Design the fixed post on which a robot's column rides up and down. Heights are from the floor; x and y are from the post's own centre.

It is welded to a steel plate at 85 mm and ends at 1,110. On its +y side stand two size 20 profile rails, 720 mm long, at x ±30, flush with the top, their backs at y = 48. Their M5 screws start 30 mm from the lower end and repeat every 60. On the +x side a bearing block, 100 mm wide, bears at x = 48 from height 295 to 365, with M8 screws at y ±33, heights 308 and 352. It takes up to 4,300 N downwards. A stop plate goes on top with four M4 screws, 45 mm from the centre on the x and y axes.

The arm tilts the post with 630 N m, and its tip is 2 m away, so stiffness matters. Moving discs leave x ±54, and y from −54. We build 40 a year.

Stiffness decides the section, since any tilt here is multiplied at the arm's tip. Hot-finished S235 box section, 100 × 100 × 10 mm, has about 4.25 million mm⁴ after milling. Over 865 mm, 630 N m tilts it by 0.6 mrad, or 1.2 mm at 2 m. The stress is only about 7 MPa.

It is sawn to 1,025 mm. Raw box section isn't flat enough for rails, so their seats are milled 2 mm deep, both in one set-up. A rib stays between them: the rail at x = −30 is pushed against it, and the one at x = +30 has 0.5 mm of play, so that the carriages can line it up.

The block's seat is also milled 2 mm deep. Its lower edge forms a ledge on which the block stands, so the downward load doesn't hang on the screws alone. Rail and block screws thread into the wall. The stop plate's M4 threads lie in the middle of the 10 mm walls at the top.

The model, in FreeCAD:

```python
"""Lift mast. z is the height from the floor; the post's centre lies at x = 0, y = -20, so each y here is 20 less than one from the post's centre.
Both rails' seats are milled in one set-up, flat within 0.03. The rail at x = -30 is pushed against the rib between them, and the carriages line up the one at x = 30.
The bearing block stands on the lower edge of a seat that is milled square to them."""

import FreeCAD as App
import Part
from FreeCAD import Vector

CHASSIS_Z = 70
CHASSIS_T = 15
DECK_Z = CHASSIS_Z + CHASSIS_T
MAST_SIDE, MAST_Y, MAST_TOP = 100, -20, 1110
LIFT_BEARING_Z = 365
LIFT_RAIL_X = 30
LIFT_RAIL_L = 720
X, Y, Z = Vector(1, 0, 0), Vector(0, 1, 0), Vector(0, 0, 1)
PITCHES = {2: 0.4, 2.5: 0.45, 3: 0.5, 4: 0.7, 5: 0.8, 6: 1, 8: 1.25, 10: 1.5, 12: 1.75, 16: 2}


def block(x0, x1, y0, y1, z0, z1, r=0, way=Z):
    """A box whose edges along that way are rounded."""
    box = Part.makeBox(x1 - x0, y1 - y0, z1 - z0, Vector(x0, y0, z0))
    if r > 0:
        box = box.makeFillet(r, [e for e in box.Edges if abs(e.Curve.Direction.dot(way)) > 0.99])
    return box


def holes(d, depth, points, way=Z):
    """Drills that enter at the points, against the way the face looks."""
    return [Part.makeCylinder(d / 2, depth, p, way * -1) for p in points]


def tapped(m, depth, points, way=Z):
    """Blind threads, with the tap drill two pitches deeper."""
    drill = round((m - PITCHES[m]) * 20) / 20
    return holes(m, depth, points, way) + holes(drill, depth + 2 * PITCHES[m], points, way)


MAST_WALL, MAST_CORNER, SEAT_DEEP = 10, 15, 2  # hot-finished section to EN 10210, and what is milled off it under rails and block
MAST_FACE, BLOCK_SEAT, LIFT_RAIL_W = MAST_Y + MAST_SIDE / 2 - SEAT_DEEP, MAST_SIDE / 2 - SEAT_DEEP, 20
RAIL_SEATS_FROM, MAST_RIB = MAST_TOP - LIFT_RAIL_L - 10, (LIFT_RAIL_W / 2 - LIFT_RAIL_X, LIFT_RAIL_X - LIFT_RAIL_W / 2 - 0.5)
LIFT_RAIL_SEATS = [Vector(x, MAST_FACE, MAST_TOP - LIFT_RAIL_L + z) for x in (-LIFT_RAIL_X, LIFT_RAIL_X) for z in range(30, LIFT_RAIL_L, 60)]
bolt_r = (MAST_SIDE - MAST_WALL) / 2
MAST_CAP_BOLTS = [Vector(x, MAST_Y + y, MAST_TOP) for x, y in ((bolt_r, 0), (0, bolt_r), (-bolt_r, 0), (0, -bolt_r))]
BLOCK_LOW = LIFT_BEARING_Z - 70
BLOCK_BOLTS = [Vector(BLOCK_SEAT, MAST_Y + y, BLOCK_LOW + z) for y in (-33, 33) for z in (13, 57)]

half = MAST_SIDE / 2
mast = block(-half, half, MAST_Y - half, MAST_Y + half, DECK_Z, MAST_TOP, MAST_CORNER)
mast = mast.cut(block(MAST_WALL - half, half - MAST_WALL, MAST_Y - half + MAST_WALL, MAST_Y + half - MAST_WALL, DECK_Z, MAST_TOP, MAST_CORNER - MAST_WALL))
for x0, x1 in ((-MAST_SIDE, MAST_RIB[0]), (MAST_RIB[1], MAST_SIDE)):
    mast = mast.cut(block(x0, x1, MAST_FACE, MAST_Y + half, RAIL_SEATS_FROM, MAST_TOP + 20, 8, Y))
mast = mast.cut(block(BLOCK_SEAT, half, MAST_Y - half, MAST_Y + half, BLOCK_LOW, LIFT_BEARING_Z + 1))
mast = mast.cut(holes(5, MAST_WALL, LIFT_RAIL_SEATS, Y))
mast = mast.cut(holes(8, MAST_WALL + 2, BLOCK_BOLTS, X))
mast = mast.cut(tapped(4, 12, MAST_CAP_BOLTS))

result = mast.removeSplitter()
Part.show(result)
```
